The outer left wing of a cargo drone needs its lower surface. Spanwise places are from the aircraft's centreline, chordwise ones from the straight leading edge.

- NACA 4412, chord 330 mm at 595 tapering to 190 mm at 2450.
- Bonded to the spar (67 to 92 mm back), to seven ribs and to a rear web whose aft face is 11 mm ahead of the aileron's hinge.
- The upper skin is glued to it: edge to edge at the leading edge, with a tape glued behind the seam, and face to face at the trailing edge, which is 2.25 mm thick over both skins. A winglet is glued into the tip.
- The hinge runs 55 mm ahead of the trailing edge. The aileron is 900 mm long, centred at 1800, with a nose radius of 7.7 mm, and swings 20 degrees each way.
- A servo unit, 62 x 70 mm with 4 mm corners, is serviced from below. It lies square to the hinge, which the taper turns by 4.3 degrees: its middle is 77 mm ahead of the hinge's point at 1480, and so at 1474.
- An airspeed probe's 8 mm stem enters at 1277, 125 mm back.
- Outdoor use in rain and salt air; 60 a year; no laminating.

A tapered, cambered surface in modest numbers suits polycarbonate sheet, formed in a hollow mould that gives the outside its shape. It is 1 mm thick. A router then cuts three openings.

The aileron's opening is 903 mm long, which leaves 1.5 mm at each end. Its front edge lies 9.5 mm ahead of the hinge. That leaves the 7.7 mm nose free to turn, and the skin still covers the rear web with 1.5 mm to spare.

The servo's opening is 63 x 71 mm with 4.5 mm corners, an even 0.5 mm gap round the unit, so the servo comes out without opening the wing. The probe gets a 10 mm hole, 1 mm clear all round its stem.

The part in CadQuery (millimetres):

```python
"""Left lower skin."""

import math
import cadquery as cq

BUTT = 0.08
SEAM = 1
LEAN = 0.02  # draft of a skin at its parting
WING_Y, WING_Z, INCIDENCE = -95, 686, 2  # leading edge
ROOT_CHORD, TIP_CHORD, WING_FOIL = 330, 190, (0.12, 0.04)  # thickness, camber
SKIN, TRAILING_EDGE = 1, 2.25
BOOM_X, BOOM_RIB = 580, 30
ROOT_X = BOOM_X + BOOM_RIB / 2
TIP_X = 2450
OUTER_RIBS = (870, 1140, 1400, 1730, 2060, 2400)
AILERON, AILERON_SERVO_X = (1350, 2250), 1480
PITOT_X, PITOT_Y, PITOT_HOLE = 1277, 30, 10
FLAP = 55
SKIN_END = 9.5
SERVO_BAY = (62, 70)
SERVO_BAY_Y = -77
SERVO_RIM = 16


def foil_height(chord, foil, up, y):
    """A four-digit NACA section with a blunt trailing edge: the upper (1) or lower (-1) face, y behind the leading edge."""
    (thick, camber), u = foil, y / chord
    mean = camber * (u * (0.8 - u) / 0.16 if u < 0.4 else (1 - u) * (0.2 + u) / 0.36)
    half = 5 * thick * (0.2969 * u**0.5 - 0.126 * u - 0.3516 * u**2 + 0.2843 * u**3 - 0.1036 * u**4)
    return chord * (mean + up * half) + up * u * TRAILING_EDGE / 2


def foil_edge(chord, foil, up, wall=0, x=0, steps=16):
    """That face as a curve across x, a wall's thickness inside, from the leading edge to the trailing edge."""
    points = [cq.Vector(x, wall, up * BUTT)]
    for k in range(1, steps + 1):
        y = chord * (k / steps) ** 2
        z = foil_height(chord, foil, up, y)
        slope = (foil_height(chord, foil, up, y + 0.01) - z) / 0.01
        inward = cq.Vector(0, slope, -1).normalized() if k < steps else cq.Vector(0, 0, -math.hypot(1, slope))
        points.append(cq.Vector(x, y, z) + inward * (up * wall))
    ways = [
        cq.Vector(0, 2 * LEAN, up) * (points[1] - points[0]).Length,
        (points[-1] * 3 - points[-2] * 4 + points[-3]) * 0.5,
    ]
    return cq.Edge.makeSpline(points, tangents=ways, parameters=list(range(steps + 1)), scale=False)


def foil_skin(sections, foil, up):
    """The upper or lower skin through sections (x, chord)."""
    wires, first, last = [], sections[0][0], sections[-1][0]
    for x, chord in sections:
        inset = BUTT * (first + last - 2 * x) / abs(last - first)
        outer, inner = (foil_edge(chord, foil, up, wall, x + inset) for wall in (0, SKIN))
        wires.append(
            cq.Wire.assembleEdges(
                [
                    outer,
                    cq.Edge.makeLine(outer.endPoint(), inner.endPoint()),
                    inner,
                    cq.Edge.makeLine(inner.startPoint(), outer.startPoint()),
                ]
            )
        )
    return cq.Workplane(obj=cq.Solid.makeLoft(wires, len(wires) == 2))


# the chord plane, in which the skins are drawn
WING = cq.Location((0, WING_Y, WING_Z), (1, 0, 0), -INCIDENCE)


def position(location):
    return cq.Vector(*location.toTuple()[0])


def chord_at(x):
    return ROOT_CHORD + (TIP_CHORD - ROOT_CHORD) * max(x - ROOT_X, 0) / (TIP_X - ROOT_X)


def wing_point(x, behind, up=0):
    """A point of the wing's upper (1) or lower (-1) face, or of its mean line (0), so far behind the leading edge."""
    return position(WING * cq.Location((x, behind, foil_height(chord_at(x), WING_FOIL, up, behind))))


def aileron_frame(x):
    """On the aileron's hinge at x: X along the hinge, Y aft along the mean line ahead of it, Z down."""
    inner, outer = (wing_point(s, chord_at(s) - FLAP) for s in AILERON)
    along = (inner - outer).normalized()
    hinge = chord_at(AILERON_SERVO_X) - FLAP
    aft = wing_point(AILERON_SERVO_X, hinge) - wing_point(AILERON_SERVO_X, hinge + SERVO_BAY_Y)
    origin = inner + (outer - inner) * ((x - AILERON[0]) / (AILERON[1] - AILERON[0]))
    return cq.Location(cq.Plane(origin, along, along.cross(aft)))


def under_wing(x, y):
    """The point of the lower face at (x, y), in the coordinates of the skins."""
    return position(WING.inverse * cq.Location((x, y, wing_point(x, y - WING_Y, -1).z)))


def on_skin(frame):
    """A workplane at a frame on the aileron's hinge, as seen square to the chord plane."""
    plane = cq.Plane(WING.inverse * frame)
    slope = plane.xDir.y / plane.xDir.x
    return cq.Workplane(cq.Plane((plane.origin.x, plane.origin.y, 0), (1, slope, 0), (0, 0, 1)))


aileron_bay = (
    on_skin(aileron_frame(sum(AILERON) / 2))
    .center(0, 80 - SKIN_END)
    .rect(AILERON[1] - AILERON[0] + 3, 160)
    .extrude(50, both=True)
    .edges("|Z")
    .fillet(2.5)
)

wing_servo_bay = (
    on_skin(aileron_frame(AILERON_SERVO_X) * cq.Location((0, SERVO_BAY_Y, SERVO_RIM - 3)))
    .rect(SERVO_BAY[0] + SEAM, SERVO_BAY[1] + SEAM)
    .extrude(50, both=True)
    .edges("|Z")
    .fillet(4.5)
)

pitot_hole = (
    cq.Workplane("XY")
    .center(PITOT_X, under_wing(PITOT_X, PITOT_Y).y)
    .circle(PITOT_HOLE / 2)
    .extrude(50, both=True)
)

result = (
    foil_skin([(x, chord_at(x)) for x in (ROOT_X, *OUTER_RIBS[:-1], TIP_X)], WING_FOIL, -1)
    .cut(aileron_bay)
    .cut(wing_servo_bay)
    .cut(pitot_hole)
)
```
